The shoulder of a robot arm: it joins a vertical joint below to a horizontal joint at its side. 200 a year.

- Datum: the point where both axes cross.
- Two like drives. Each has a body 91 mm across that reaches 56 mm back from its mounting face, plus cable plugs, and a flange 110 mm across. Flange and bearing ring stand 28 mm out in front, with 4 mm screw heads on top.
- Each is held by twelve M4 screws on a 102 mm circle, with 7 mm left for the thread, and located by two 3 mm pins that stand 3 mm proud.
- The upper arm's hub, 118 mm across, begins 83 mm out along the horizontal axis. The pedestal's rim, also 118 mm, begins 130 mm below.
- The plugs behind both drives must be reachable for service.
- Worst torque at either joint: 157 N·m.
- Indoors, wiped daily.

A hollow T with two bored seats, at 200 a year, is a sand casting in A356 on one core. Walls are 4 mm, and only the seats and the cover's face are milled.

The horizontal drive sits 33 mm deep in its barrel, with its face at 49 mm, so flange and screw heads vanish inside. The vertical drive mounts on the lower end, at 129 mm. Its rear then stops 73 mm below the crossing, 28 mm clear of the other drive's body, which leaves room for plugs and cables.

Each seat is a ring 14 mm thick, bored 91 mm. At 157 N·m each M4 screw carries 157 / (12 × 0.051) = 257 N, mostly by friction. The lower barrel, 118 over 110 mm, sees 4 MPa.

The back is cut off on a plane leaning 30°, which opens the way to both drives' plugs at once. A separate cover closes it, on two M3 threads in bosses; a 6 mm recess round each locates it.

The part in CadQuery (millimetres):

```python
"""Large housing."""

import math
import cadquery as cq

CAST_WALL = 4
COVER_SLANT = 30
COVER_SPIGOT_D, COVER_SPIGOT_H = 6, 2
LEAD_IN = 0.5
FLANGE_T = 3
CASE_WALL, SEAT_RING = 3, 14
STACK_PIN_PROUD, STACK_PIN_HOLE = 3, 3.2
PITCH = {3: 0.5, 4: 0.7, 5: 0.8, 6: 1, 8: 1.25, 12: 1.75}


class Large:
    r, roll_r, seam, roll_seam = 61, 59, 82, 129
    back, crown, blend, split = 86, 30, 16, 32
    gear_d, ring, pcd, n, m, screw = 110, 22, 102, 12, 4, 35
    stator_d = 85
    case_d = stator_d + 2 * CASE_WALL
    sunk = 2 * FLANGE_T + ring + m + 1  # a pitch drive's seat lies this deep in its barrel


def polar(r, angle):
    return (r * math.cos(math.radians(angle)), r * math.sin(math.radians(angle)))


def broken(points):
    """A profile of (diameter, z) or (diameter, z, chamfer), with its chamfers worked in."""
    out = []
    for k, (d, z, *edge) in enumerate(points):
        for other in (points[k - 1], points[(k + 1) % len(points)]) if edge else ():
            far = math.hypot((other[0] - d) / 2, other[1] - z)
            out.append((d + (other[0] - d) * edge[0] / far, z + (other[1] - z) * edge[0] / far))
        if not edge:
            out.append((d, z))
    return out


def round_body(points, frame=cq.Plane.XY()):
    """A profile of (diameter, z), turned about the z axis of a frame."""
    outline = [(d / 2, z) for d, z in broken(points)]
    body = cq.Workplane("XZ").polyline(outline).close().revolve(360, (0, 0, 0), (0, 1, 0))
    return cq.Workplane(obj=body.val().moved(frame.location))


def ring(outer, inner, z0, z1):
    return [(inner, z0), (outer, z0), (outer, z1), (inner, z1)]


def drilled(d, depth, tap=0, tap_depth=0, counterbore=None):
    """A drilled hole down from the origin, depth deep at its full diameter."""
    wide = tap or d
    mouth = [(wide, 0.5)]
    if counterbore:
        mouth = [(counterbore[0], 0.5), (counterbore[0], -counterbore[1]), (wide, -counterbore[1])]
    step = [(wide, -tap_depth), (d, -tap_depth)] if tap else []
    return round_body([(0, 0.5), *mouth, *step, (d, -depth), (0, -depth - 0.3 * d)])


def tapped(m, depth, counterbore=None):
    return drilled(round(m - PITCH[m], 1), depth + 2 * PITCH[m], tap=m, tap_depth=depth, counterbore=counterbore)


# a module's pitch output (-y) and roll output (-z)
TO_PITCH = cq.Plane(origin=(0, 0, 0), xDir=(-1, 0, 0), normal=(0, -1, 0))
TO_ROLL = cq.Plane(origin=(0, 0, 0), xDir=(1, 0, 0), normal=(0, 0, -1))


def stack_pins(s):
    """Two spring pins hold case, shield and gear together; unevenly spaced, they let the drive into its housing one way only."""
    return [polar(s.pcd / 2, angle) for angle in (0, 180 - 360 / s.n)]


def module_skin(s, wall=0):
    """The T-shaped outside of a module; with wall, the room in it."""
    barrel = cq.Workplane(cq.Plane(origin=(0, 0, 0), xDir=(0, 0, 1), normal=(0, -1, 0))).cylinder(4 * s.back, s.r - wall)
    neck = cq.Workplane(cq.Plane(origin=(0, 0, 0), xDir=(0, -1, 0), normal=(0, 0, -1))).cylinder(
        s.roll_seam, s.roll_r - wall, centered=(True, True, False))
    tee = (
        barrel.union(neck)
        .edges().filter(lambda e: e.geomType() not in ("LINE", "CIRCLE"))
        .fillet(s.blend + wall)
    )
    side = s.r - wall + 0.5
    bounds = (
        cq.Workplane("XY")
        .moveTo(side, s.back - s.crown)
        .lineTo(side, -s.seam)
        .lineTo(0, -s.seam)
        .lineTo(0, s.back - wall)
        .lineTo(s.r - s.crown, s.back - wall - 1.5)
        .radiusArc((side, s.back - s.crown), s.crown - wall + 1.5)
        .close()
        .revolve(360, (0, 0, 0), (0, 1, 0))
    )
    low, side = -s.roll_seam - 1, s.roll_r + s.blend + 2
    below = (
        cq.Workplane("YZ", origin=(-s.r - 5, 0, 0))
        .polyline([(-s.seam, low), (side, low), (side, -s.r + 8), (s.back - s.crown - 6, 0), (-s.seam, 0)])
        .close()
        .extrude(2 * (s.r + 5))
    )
    return tee.intersect(bounds.union(below))


def split_plane(s):
    """The slanted face between housing and cover; its z points into the cover."""
    slant = math.radians(COVER_SLANT)
    return cq.Plane(origin=(0, s.split, 0), xDir=(1, 0, 0), normal=(0, math.cos(slant), math.sin(slant)))


def cover_screws(s):
    """In the split plane, whose y runs downward."""
    return [(way * (s.r - 7 - 0.02 * s.r), 0.22 * s.r) for way in (-1, 1)]


def pitch_seat_profile(s):
    """What is bored along the pitch axis."""
    seat, mouth, bore = s.seam - s.sunk, s.gear_d + 0.4, s.case_d
    end = seat - SEAT_RING - 1
    return [(0, end), (bore, end), (bore, seat, LEAD_IN), (mouth, seat), (mouth, s.seam, LEAD_IN), (mouth + 2, s.seam), (mouth + 2, s.seam + 1), (0, s.seam + 1)]


def roll_seat_profile(s):
    bore, end = s.case_d, s.roll_seam - SEAT_RING - 1
    return [(0, end), (bore, end), (bore, s.roll_seam, LEAD_IN), (bore + 2, s.roll_seam), (bore + 2, s.roll_seam + 1), (0, s.roll_seam + 1)]


def module_room(s):
    """The cored room, less the two seat rings and the bosses of the cover's screws."""
    seat = s.seam - s.sunk
    boss = round_body([(0, -16), (5, -15), (9.5, -11), (9.5, 6), (0, 6)])
    return (
        module_skin(s, CAST_WALL)
        .cut(round_body(ring(2 * s.r - 2, 0, seat - SEAT_RING, s.seam + 1), TO_PITCH))
        .cut(round_body(ring(2 * s.r, 0, s.roll_seam - SEAT_RING, s.roll_seam + 1), TO_ROLL))
        .cut(cq.Workplane(split_plane(s)).pushPoints(cover_screws(s)).eachpoint(boss.val(), True))
    )


s = Large
cover_side = cq.Workplane(split_plane(s)).box(4 * s.back, 4 * s.back, 2 * s.back, centered=(True, True, False))
housing = (
    module_skin(s)
    .cut(cover_side)
    .cut(module_room(s))
    .cut(round_body(pitch_seat_profile(s), TO_PITCH))
    .cut(round_body(roll_seat_profile(s), TO_ROLL))
)

# Threads and pin holes of the pitch seat and the roll seat, and the cover's threads.
gear_thread = tapped(s.m, s.screw - s.ring - 2 * FLANGE_T + 1.5)
pin_hole = drilled(STACK_PIN_HOLE, STACK_PIN_PROUD + 1)
for frame, z in ((TO_PITCH, s.seam - s.sunk), (TO_ROLL, s.roll_seam)):
    seat = cq.Workplane(frame).workplane(offset=z)
    housing = (
        housing
        .cut(seat.polarArray(s.pcd / 2, 180 / s.n, 360, s.n).eachpoint(gear_thread.val(), True))
        .cut(seat.pushPoints(stack_pins(s)).eachpoint(pin_hole.val(), True))
    )
cover_thread = tapped(3, 9, counterbore=(COVER_SPIGOT_D, COVER_SPIGOT_H))
housing = housing.cut(cq.Workplane(split_plane(s)).pushPoints(cover_screws(s)).eachpoint(cover_thread.val(), True))

result = housing
```
